A battery-driven pallet wrapping vehicle needs a support for the drive axle under each side of its deck, 400 a year. Taking the axle's centre as datum, the deck's underside is 66.5 mm above, cross plates stand 104.7 mm behind and 393.7 mm ahead, and nothing may hang more than 70 mm below. On the outer face sits a self-aligning flange bearing, 95 mm square and 14 mm thick, with four M10 x 25 screws at 70 x 70 mm; it puts up to 2.5 kN into the support, and its 31.75 mm shaft passes through and may lie a little off centre. The same face carries a microswitch on two M3 screws, 257.5 mm ahead and 8.6 below, and 267.8 ahead and 13.6 above, and a cable passes through a 20 mm grommet 335 ahead and 40 above.

The bearing screws settle the thickness. They reach 11 mm past the flange, so a 9.53 mm plate gives M10 thread over its full depth, nearly one diameter, and no nuts are needed behind it.

The part is a flat S235 plate, laser cut, tapped and powder coated with the chassis. The microswitch's two M3 threads need core holes of 2.5 mm, too small for the laser in 9.53 mm steel, so these are drilled. It is 498.4 mm long and butts against both cross plates for welding. Its height of 131.5 mm fills the room from the deck down to 65 mm below the axle, which leaves steel all round the square flange.

The shaft's hole is 40 mm, so there are 4 mm of air round the shaft and the bearing alone decides where it runs. All threads go right through, so one plate serves both sides of the vehicle.

CAD program (OpenSCAD, mm):

```openscad
// Beam. In the sketch x runs ahead from the axle and y up from the floor, so the axle's centre is at (0, 100).

$fn = 96;

SIDES = [-1, 1];
COVER_T = 1.52;
TABLE_T = 4.76;
PLATE_T = 6.35;
DECK_T = 9.53;
BODY_REAR = -111;
BODY_FRONT = 400;
SKIRT_Z = 35;
DECK_TOP = 176;
DECK_Z = DECK_TOP - DECK_T;
GUIDE_X = 250;
REAR_PLATE_X = BODY_REAR + COVER_T;
BEAM_CABLE_HOLE = [335, 140];
WHEEL_D = 200;
AXLE_Z = WHEEL_D / 2;
HUB_SCREWS = [for (u = SIDES, v = SIDES) [u * 35, v * 35]];
AXLE_HOLE_D = 40;
HOOP_Z = 102.5;
BUMPER_PIN_X = GUIDE_X - PLATE_T;
SWITCH_HOLES = [[-11.1, 5.15], [11.1, -5.15]];
SWITCH_HINGE = [-11.5, 8.2];
SWITCH_LEVER = 25;
SWITCH_ROLLER_D = 4.8;
SWITCH_FREE = 6.89;
SWITCH_PRESSED = 5;
SETTING = 4;
LEAD_HOLE_D = 20;

function polar(radius, angle, centre = [0, 0]) = centre + radius * [cos(angle), sin(angle)];

function turn(point, angle) = polar(point[1], angle + 90, polar(point[0], angle));

function moved(points, to) = [for (p = points) p + to];

// A rectangle between these limits.
module span(u0, u1, v0, v1) {
    translate([u0, v0])
        square([u1 - u0, v1 - v0]);
}

module holes(d, points) {
    for (p = points)
        translate(p)
            circle(d = d);
}

ROLLER_REACH = turn([SWITCH_LEVER, 1.2 + SWITCH_ROLLER_D / 2], SWITCH_FREE - SWITCH_PRESSED);
SWITCH_X = BUMPER_PIN_X + SETTING + SWITCH_HINGE[1] + ROLLER_REACH[1] + SWITCH_ROLLER_D / 2;
SWITCH_SCREWS = [for (h = SWITCH_HOLES) [SWITCH_X - h[1], HOOP_Z + h[0]]];

module beam() {
    linear_extrude(height = DECK_T)
        difference() {
            span(REAR_PLATE_X + TABLE_T, BODY_FRONT - PLATE_T, SKIRT_Z, DECK_Z);
            holes(AXLE_HOLE_D, [[0, AXLE_Z]]);
            holes(LEAD_HOLE_D, [BEAM_CABLE_HOLE]);
            holes(10, moved(HUB_SCREWS, [0, AXLE_Z]));
            holes(3, SWITCH_SCREWS);
        }
}

beam();
```
